- Job: a level cross-tie between two of the three upright legs of a floating basin model. It keeps them at their spacing.
- Legs: aluminium tubes, 16 mm outside with a 1 mm wall, parallel, with axes 85 mm apart. The tie's axis crosses both at right angles.
- One leg has a 1.5 mm hole on the tie's axis. Air must pass from the tie into the leg there, so that one pressure test covers all joints of that face.
- Load: at most 140 N along its length, twice the model's weight.
- Fresh water, for weeks at a time. Every gram of drag and displacement counts.
- 36 a year, all alike.

The tie has to carry 140 N, pass air and stay slim in the water. I make it from 6 x 1 mm tube in 6061-T6, the same family as the legs, and weld it. Its section is 15.7 mm², so 140 N is 9 MPa, far below the 105 MPa or so that remains beside a weld.

The wall is set by the weld. At 1 mm it equals the leg's wall, so both edges melt together and neither burns through. The 4 mm bore leaves the leg's 1.5 mm hole open.

Each piece is sawn 75 mm long, and both ends are then notched to the leg's 16 mm curve. That leaves 69 mm along the centre line and about 70 mm over the tips. The saddles sit closely on the legs, which a thin-walled weld needs, and they place the tie squarely in the fixture.

CAD program (CadQuery, mm):

```python
"""Rung."""

import cadquery as cq

LEG_D, LEG_WALL, LEG_PITCH = 16, 1, 85
BRACE_D = 6
BRACE_WALL = LEG_WALL  # equal walls weld without burning through


def strut(d, wall, length, onto):
    """A rod or tube along x from node to node, with saddles for the tubes that it meets."""
    # Sawn ends, short of the nodes; a rung's notches then cut both sawn faces away.
    trim = max(onto / 4, (onto - d) / 2)
    first, last = trim, length - trim

    stock = cq.Workplane("YZ").workplane(offset=first).circle(d / 2)
    if wall:
        stock = stock.circle(d / 2 - wall)
    stock = stock.extrude(last - first)

    saddle = cq.Workplane("XY").cylinder(4 * onto, onto / 2)
    return (
        stock
        .cut(saddle.rotate((0, 0, 0), (0, 0, 1), 180))
        .cut(saddle.translate((length, 0, 0)))
    )


result = strut(BRACE_D, BRACE_WALL, LEG_PITCH, LEG_D)
```
